Job: give the hand a non-slip hold under a small drone, on the painted hatch that is pressed shut at every battery change. Datum: the middle of the hatch's underside, which is 76.2 mm square.
- An ear of the body, 34 mm wide, stands at the +x edge and reaches 3.2 mm inward.
- The power plug's cap, 11.4 x 17 mm, sits at (-28.4, 0), and a 12 mm grommet at (-28.4, 17.5).
- Thumb screws with 12 mm heads are at (-24.5, -26.5) and (-24.5, 30). Fingers must reach their rims.
- The battery's leads loop below the hatch as far as x = -11, and come within 1.2 mm of it.
- It is used outdoors on grass and dust, and must not come off in the hand.
- 300 a year.

Self-adhesive EPDM sheet stands weather and needs no fastener. It is 1 mm thick, since the leads come within 1.2 mm of the hatch. The laser cuts it, so an irregular outline costs nothing extra.

The outline is a 72.2 mm square, set in 2 mm from the hatch's edges so that a thumb doesn't peel it. At the ear it stays 2 mm clear. Plug, grommet and one thumb screw are close together, so I leave out that whole corner, beyond x = -17 and y = -11, in place of three separate holes with thin strips between them. The other screw gets a 14 mm round cut-out, 1 mm clear of its head all round.

CAD program (OpenSCAD, mm):

```openscad
// Grip pad. z = 0 is its free lower face; its adhesive face, on the hatch's underside, is at z = 1.

$fn = 96;

CORE = 76.2;
CORE_WALL = 3.2;
BOTTOM_R = 3;
GRIP_T = 1;
GRIP_INSET = 2;
POST_PLACES = [[-24.5, -26.5], [-24.5, 30]];
THUMB_D = 12;
EAR_W = 34;
GRIP_CUT = [-17, -11];  // the grip pad leaves out the corner that holds plug, grommet and one screw
GRIP_ROOM = 1;

module rounded_rectangle(width, height, r) {
    offset(r = r)
        square([width - 2 * r, height - 2 * r], center = true);
}

module grip_pad_blank() {
    difference() {
        rounded_rectangle(CORE - 2 * GRIP_INSET, CORE - 2 * GRIP_INSET, BOTTOM_R);
        translate([CORE / 2, 0])
            rounded_rectangle(2 * (CORE_WALL + GRIP_INSET), EAR_W + 2 * GRIP_INSET, 1);
        translate(GRIP_CUT + [-CORE / 2, CORE / 2])
            rounded_rectangle(CORE, CORE, BOTTOM_R);
        translate(POST_PLACES[0])
            circle(r = THUMB_D / 2 + GRIP_ROOM);
    }
}

linear_extrude(height = GRIP_T)
    grip_pad_blank();
```
